The forearm of a robot turns on a hollow reducer, driven by a belt. This pulley sits on the reducer's input, and leads pass through its middle. Distances are from the face of the input hub, toward the pulley.

- Hub: spigot 31 mm across and 4 long, four M3 threads on a circle of 38 mm.
- A fixed-length sleeve of 26 mm outside passes through and turns at another speed; nothing may touch it.
- Belt: HTD 5M, 9 mm wide, its middle at 6.5 mm.
- Motor pulley: 20 teeth, with one flange, whose inner face is at 11.8 mm. The belt has no guide on the other side yet.
- Reduction 1.6 to 1.
- Peak torque 2 N m, both ways, up to 3,125 rpm.
- Dry, enclosed; belt dust must not build up from wear. 1,500 a year.

A reduction of 1.6 from 20 teeth asks for 32, which makes the pulley 49.8 mm over its tips. It is turned from 7075-T6, its grooves are milled, and it should be hard anodised, because bare aluminium would wear under the belt. The bore must be masked for this: a layer of 0.04 mm grows outward by half its thickness, which would narrow the bore from 31.02 to 30.98 mm, too tight for the 31 mm spigot.

The motor's pulley guides the belt on one side, so this one needs a flange only on the other: 54 mm across and 1.2 thick, next to the hub. Together they leave a track of 10.6 mm for the 9 mm belt. The open side lets the belt slip on. The full width is 12 mm.

The 31.02 mm bore centres on the spigot and stays 2.5 mm clear of the sleeve. That rules out a central screw, so four M3 screws go through 3.4 mm holes. At a radius of 19 mm, 2 N m is only 26 N per screw. The holes fit between bore and grooves with 1.8 mm of metal inside and 2 mm outside.

CAD program (CadQuery, mm):

```python
"""Axis 4 pulley."""

import math
import cadquery as cq

LEAD_IN = 0.5  # chamfer of seats, spigots and shaft ends

BELT_PITCH = 5
PITCH_LINE = 0.57
LARGE_TEETH = 32
GROOVE_DEEP, GROOVE_ROOT, GROOVE_FLARE, GROOVE_TIP = 2.2, 1.65, 6, 0.5  # ISO 13050 H5M: depth, root radius, degrees of each flank, tip radius
PULLEY_WIDE, PULLEY_FLANGE = 12, 1.2  # the two flanges of a drive leave its belt a track of 10.6
FLANGE_CHAMFER = PULLEY_FLANGE / 5
BORE = 31.02
PULLEY4_CIRCLE = 38
BOLT_HOLE = 3.4


def pulley_tips(teeth):
    return round(teeth * BELT_PITCH / math.pi - 2 * PITCH_LINE, 2)


def groove_side(teeth):
    """Half a belt groove on +x: its root, the two ends of its flank, and the middle and end of the tip's round."""
    tips, flare = pulley_tips(teeth) / 2, math.radians(GROOVE_FLARE)
    along = cq.Vector(math.cos(flare), math.sin(flare), 0)
    across = cq.Vector(-math.sin(flare), math.cos(flare), 0)
    centre = cq.Vector(tips - GROOVE_DEEP + GROOVE_ROOT, 0, 0)
    off = centre.dot(across) + GROOVE_ROOT + GROOVE_TIP
    corner = across * off + along * math.sqrt((tips - GROOVE_TIP) ** 2 - off ** 2)
    outward = corner.normalized()
    points = [
        centre - cq.Vector(GROOVE_ROOT, 0, 0),
        centre + across * GROOVE_ROOT,
        corner - across * GROOVE_TIP,
        corner + (outward - across).normalized() * GROOVE_TIP,
        corner + outward * GROOVE_TIP,
    ]
    return [(p.x, p.y) for p in points]


teeth = LARGE_TEETH
tip_radius = pulley_tips(teeth) / 2
flange_radius = round(pulley_tips(teeth) + 4) / 2
bore_radius = BORE / 2

blank = (
    cq.Workplane("XZ")
    .polyline([
        (bore_radius + LEAD_IN, 0),
        (flange_radius - FLANGE_CHAMFER, 0),
        (flange_radius, FLANGE_CHAMFER),
        (flange_radius, PULLEY_FLANGE - FLANGE_CHAMFER),
        (flange_radius - FLANGE_CHAMFER, PULLEY_FLANGE),
        (tip_radius, PULLEY_FLANGE),
        (tip_radius, PULLEY_WIDE - LEAD_IN),
        (tip_radius - LEAD_IN, PULLEY_WIDE),
        (bore_radius + LEAD_IN, PULLEY_WIDE),
        (bore_radius, PULLEY_WIDE - LEAD_IN),
        (bore_radius, LEAD_IN),
    ])
    .close()
    .revolve(360, (0, 0, 0), (0, 1, 0))
)

left = groove_side(teeth)
right = [(x, -y) for x, y in left]
groove = (
    cq.Workplane("XY", origin=(0, 0, PULLEY_FLANGE))
    .moveTo(*right[1])
    .threePointArc(left[0], left[1])
    .lineTo(*left[2])
    .threePointArc(left[3], left[4])
    .lineTo(left[4][0] * 1.1, left[4][1] * 1.1)
    .lineTo(right[4][0] * 1.1, right[4][1] * 1.1)
    .lineTo(*right[4])
    .threePointArc(right[3], right[2])
    .close()
    .extrude(PULLEY_WIDE)
)
grooves = (
    cq.Workplane("XY")
    .polarArray(0, 180 / teeth, 360, teeth)
    .eachpoint(lambda loc: groove.val().moved(loc))
)

bolts = (
    cq.Workplane("XY", origin=(0, 0, -1))
    .polarArray(PULLEY4_CIRCLE / 2, 45, 360, 4)
    .circle(BOLT_HOLE / 2)
    .extrude(PULLEY_WIDE + 2)
)

result = blank.cut(grooves).cut(bolts)
```
